Welding current of 630 A, without a break, leaves a turntable through its steel side wall by this terminal, which must not touch the wall. Two insulating bushes line the hole: their outer faces are 27.9 mm apart, their bore is 20.5 mm and their flanges are 50 mm across. Counting inward from the inner bush, it takes a 3 mm washer, an 18 mm M20 nut, four cable lugs 3 mm thick and a second such nut; outside, the welder's own M20 lug goes on under a washer and a nut, and is changed often, so the terminal must be held against turning. The shop needs 60 a year.

Copper carries the current with little heat: an M20 thread has 245 mm² of section, so 630 A is 2.6 A/mm². The piece is sawn from 38.1 mm hexagon bar and turned from both ends, which leaves a 12 mm hexagon collar. The collar seats on the outer bush and takes a spanner while the welder's nut is tightened.

Inward, the stud is 84 mm long. Bushes, washer, nuts and four lugs fill 27.9 + 3 + 18 + 12 + 18 = 78.9 mm, so the last nut is fully engaged. The first 24 mm stay plain, at 20 mm in the 20.5 mm bore. The thread starts 4 mm before the inner bush's face, so the first nut can pull tight.

Outward, 42 mm of stud leaves 21 mm for lugs beyond washer and nut. Both tips have a 1.8 mm chamfer to start the nuts.

CAD program (OpenSCAD, mm):

```openscad
// Return stud.

$fn = 96;

STUD_D = 20;
STUD_IN = 84;
STUD_OUT = 42;
STUD_COLLAR = 12;
STUD_FLATS = 38.1;
STUD_NOSE = 1.8;

// Round bar along z, chamfered at both ends
module chamfered_rod(d, h, c) {
    rotate_extrude()
        polygon([
            [0, 0],
            [d / 2 - c, 0],
            [d / 2, c],
            [d / 2, h - c],
            [d / 2 - c, h],
            [0, h]
        ]);
}

// Hexagonal prism, sized across its flats
module hexagon(flats, h) {
    cylinder(d = flats / cos(30), h = h, $fn = 6);
}

union() {
    translate([0, 0, -STUD_IN])
        chamfered_rod(STUD_D, STUD_IN + STUD_COLLAR + STUD_OUT, STUD_NOSE);
    hexagon(STUD_FLATS, STUD_COLLAR);
}
```
